A slim suction tool on a picking robot is an open frame of plates joined by posts at four corners, 56 × 24 mm apart. Design the post for the lower bay.

- Below: a plate 6 mm thick with a 5.5 mm hole. An M5 × 16 screw comes up through it.
- 140 mm above that plate's top: a second plate, 14 mm thick, also with a 5.5 mm hole. On top of it stands another post with an M5 thread 13 mm deep, which this post must pull down.
- Load: 25 N sideways at the lower plate, shared by four posts, with at most 0.2 mm of sway.
- It rides on the robot, so every gram counts.
- It is tightened with a spanner. Annual quantity: 160.

One piece can hold the plate and the next post together if it ends in a stud. The post is Ø8 bar, 140 mm long between shoulders, with an M5 stud of 23 mm: 14 mm passes the plate and 9 mm engages above. The other end has an M5 thread 13 mm deep, of which the lower screw uses 10 mm.

Sway sets the diameter. With its ends held square, four posts give 4 × 12 × 71,000 × 201/140³ = 250 N/mm, so 25 N moves the plate 0.1 mm. At Ø6 it would be about 0.3 mm.

I choose 7075 for its strength in the small stud at little weight. The post is turned from drawn bar, with a relief groove behind the thread so that the shoulder seats flat. Two flats, 7 mm apart and 8 mm long, take the spanner next to the stud.

The model, in CadQuery:

```python
"""Lower post."""

import math
import cadquery as cq

G18 = 9.728  # G1/8 pipe thread, ISO 228
PITCH = {3: 0.5, 4: 0.7, 5: 0.8, 6: 1, 7: 0.75, 8: 1.25, G18: 0.907, 10: 1.5, 12: 1.75, 16: 2, 18: 1, 20: 2.5}
POST_D = 8
POST_TAP = 13
POST_FLATS = 7
FLATS_L = 8
MID_Z = -172
MID_T = 14
SOLE_Z = -318
SOLE_T = 6
LOWER_POST = MID_Z - SOLE_Z - SOLE_T
LOWER_STUD = MID_T + 9


def core(d, pitch=None):
    return round(d - (pitch or PITCH[d]), 1)


def drilled(d, depth):
    return cq.Workplane("XY").circle(d / 2).extrude(depth)


def tapped(d, depth):
    """A blind thread; the tap drill goes three pitches further."""
    return drilled(core(d), depth + 3 * PITCH[d]).union(drilled(d, depth))


def solid_section(outside):
    points = [(0, outside[0][1]), *outside, (0, outside[-1][1])]
    return cq.Workplane("XZ").polyline(points).close()


def spanner_flats(across, top, length):
    return (
        cq.Workplane("XY", origin=(0, 0, top))
        .pushPoints([(s * (across / 2 + 2), 0) for s in (1, -1)])
        .rect(4, 2 * across)
        .extrude(-length)
    )


def thread_end(d, shoulder, tip, relief):
    """A male thread from its shoulder to its tip, with relief groove and chamfer."""
    s, root = math.copysign(1, tip - shoulder), round(d / 2 - 0.7 * PITCH[d], 2)
    return [(root, shoulder), (root, shoulder + s * relief), (d / 2, shoulder + s * relief), (d / 2, tip - s * (d / 2 - root)), (root, tip)]


def post_outside(length, stud):
    return [(POST_D / 2 - 0.3, 0), (POST_D / 2, 0.3), (POST_D / 2, length), *thread_end(5, length, length + stud, 1.6)]


length = LOWER_POST
stud = LOWER_STUD

rod = (
    solid_section(post_outside(length, stud))
    .revolve(360, (0, 0, 0), (0, 1, 0))
    .cut(tapped(5, POST_TAP))
    .cut(spanner_flats(POST_FLATS, length, FLATS_L))
)

result = rod
```
